- Job: stiffen the open top of a palletizing robot's base drum, and carry the fixed mark against which the column's zero is read.
- Datum: the slew axis, and the top edge of the drum's rolled shell (580 mm outside, 6 mm wall), on which this part lies.
- Above: a 520 mm turntable turns with its underside 13.5 mm over the datum edge. A pointer on its rim ends 10.5 mm over that edge. Zero is at −100° from the drum's x axis.
- Through the middle: a stop dog under the turntable sweeps a radius of 247 mm, and a fixed stop reaches out to 241 mm.
- Once this part is on, a 368 mm seat on the deck below is milled from above.
- Indoors, in cement dust. 150 a year.

The drum's top must stay round, yet almost everything inside it has to remain reachable. A flat ring does both. I cut it by laser from 8 mm S235, which welds readily to the shell.

- **Outside 580 mm**, flush with the shell, so the weld runs along one clean edge.
- **Bore 500 mm.** The dog sweeps 247 mm, so 3 mm is left beside it. The same opening lets the milling spindle down to the 368 mm seat.
- **Thickness 8 mm** of the 10.5 available. That leaves 5.5 mm under the turntable and 2.5 mm under the pointer.
- **Zero tick**, engraved by the laser in the same setting. It runs from radius 255 to 285 mm at −100°, so 25 mm shows outside the turntable. At 0.3 mm deep it costs no strength.

The 40 mm wide ring resists the shell going oval far better than its 6 mm wall would alone.

The model, in CadQuery:

```python
"""Drum rim."""

import math
import cadquery as cq

SLEW = 7
DRUM_D = 580
RIM_T = 8
RIM_BORE = 500
TABLE_D = 520
POINTER_BEARING = -93
ENGRAVE = 0.3
UP = (0, 0, 1)


def engrave(body, start, end):
    """A line that the laser marks on a plate's upper face."""
    length = (end - start).Length
    line = (
        cq.Workplane(cq.Plane(origin=start, xDir=end - start, normal=UP))
        .center(length / 2, 0)
        .rect(length, ENGRAVE)
        .extrude(-ENGRAVE)
    )
    return body.cut(line)


def bearing(degrees):
    return cq.Vector(math.cos(math.radians(degrees)), math.sin(math.radians(degrees)), 0)


ZERO_TICK = [bearing(POINTER_BEARING - SLEW) * r for r in (TABLE_D / 2 - 5, DRUM_D / 2 - 5)]


def make_drum_rim():
    rim = cq.Workplane("XY").circle(DRUM_D / 2).circle(RIM_BORE / 2).extrude(RIM_T)
    return engrave(rim, *[p + cq.Vector(0, 0, RIM_T) for p in ZERO_TICK])  # under the pointer's zero


result = make_drum_rim()
```
